A thin green line of light shows at the front of a robot's black plastic ring. This part carries the light from a small lamp board to the outside.

- Ring: 3 mm wall, 189.5 mm outer radius at the slit's mid-height. It flares upward, by 0.05 mm of radius per mm of height.
- Slit: 54 mm wide and 6.4 mm high, with 2 mm corners.
- The light must end flush with the ring's outer face and look even, without three bright spots.
- Lamp board: three LEDs on 50 × 18 mm, with two screw holes for M3, 27 mm apart, and a socket at each end of its front face, 21.5 mm from the middle. Its front face stands at 173 mm radius, looking outward. Nothing else is there to hold it.
- The part goes in from inside the ring, and must not be pushed out or in by a finger.

One flat piece of 6 mm diffusing acrylic can guide the light, close the slit and hold the lamp, so it is laser-cut to outline with no further forming.

Its tongue fills the slit with 0.2 mm above and below and ends on the ring's outer radius at mid-height; the ring's flare leaves its edges within 0.15 mm of flush. The tongue is 51 mm wide, 1.5 mm short at each end, so that its square corners pass the slit's round ones.

Behind it, shoulders 64 mm wide reach past the slit and are bonded to the ring's inner face with a 0.25 mm gap for glue at mid-height. The guide's edge is upright and the ring flares, so the gap runs from 0.1 mm at the bottom to 0.4 mm at the top, and the glue must fill it. A finger from outside pushes against that bond; the shoulders can't pass outward at all.

Two legs, 7 mm wide, hold the board 7 mm behind the guide's edge. That distance lets the LEDs spread before their light enters. The legs are tapped M3, 9 mm deep, from behind. Only 1.5 mm of acrylic is left above and below each thread, so the screws are tightened lightly.

The legs and the board's sockets leave three LEDs only the middle 20 mm. With those alone, some 15 mm at each end of the 51 mm tongue would lie beyond them, get its light mostly through the legs, and look dimmer. So the lamp board's designer is asked for two more LEDs, 20 mm to either side of the middle, where they clear the legs by 3 mm less half an LED's width. The outer two of the present three go 8 mm from the middle, and both sockets move up by 6 mm, clear of the new LEDs. The LEDs then stand at most 20 - 8 = 12 mm apart, and the last ones 25.5 - 20 = 5.5 mm from the tongue's ends. Their light has some 15 mm to mix in between the board and the ring's outer face, more than the widest gap between them, so no spots show. But the tongue's ends have LEDs to one side only. At x mm aside, an LED's light falls to about 1 / (1 + (x / 15)²)². From five equal LEDs the middle would get 2.5 times one LED's light and the ends 1.1 times, less than half as much. So the two new LEDs get a resistor of their own and 2.5 times the current of the other three. The middle then gets 2.9 and the ends 2.2, some three quarters, and with so gentle a fall the line looks even to its ends. The sum leaves out the legs and the scatter in the acrylic, so the resistors are settled on a lit sample before the boards are ordered.

CAD program (CadQuery, mm):

```python
"""Light slit. A light guide: its tongue fills the slit, its shoulders are bonded to the ring, its legs carry the lamp board.

The origin is on the ring's axis, level with the guide's underside; -y is the front. The ring's own heights are counted from the floor.
"""

import cadquery as cq

WALL = 3
MID_RING_Z = (597, 637)
MID_RING = [(0, MID_RING_Z[0], 0), (188.5, MID_RING_Z[0], 6), (190.5, MID_RING_Z[1], 0)]
SLIT, SLIT_Z, SLIT_T = (54, 6.4), 616, 6
SLIT_BACK, SLIT_TAP = 173, 9
LAMP_BOARD = ((50, 18), [(-13.5, 0), (13.5, 0)], {"in": (-21.5, 0), "out": (21.5, 0)})


def shell_radius(profile, z):
    """The radius of a shell at that height."""
    (r0, z0, _), (r1, z1, _) = next((a, b) for a, b in zip(profile, profile[1:]) if a[1] <= z < b[1])
    return r0 + (r1 - r0) / (z1 - z0) * (z - z0)


def arc_ended(width, radius):
    """A block in front of the legs, its front end rounded about the ring's axis."""
    block = cq.Workplane("XY").center(0, -SLIT_BACK - 7 - 10).rect(width, 20).extrude(SLIT_T)
    return block.intersect(cq.Workplane("XY").circle(radius).extrude(SLIT_T))


SLIT_R = shell_radius(MID_RING, SLIT_Z)

shoulders = arc_ended(SLIT[0] + 10, SLIT_R - WALL - 0.25)
tongue = arc_ended(SLIT[0] - 3, SLIT_R)
legs = (
    cq.Workplane("XY")
    .pushPoints([(x, -SLIT_BACK - 4) for x, _ in LAMP_BOARD[1]])
    .rect(7, 8)
    .extrude(SLIT_T)
)
taps = (
    cq.Workplane("XZ", origin=(0, -SLIT_BACK, SLIT_T / 2))
    .pushPoints(LAMP_BOARD[1])
    .circle(3 / 2)
    .extrude(SLIT_TAP)
)

result = shoulders.union(tongue).union(legs).cut(taps)
```
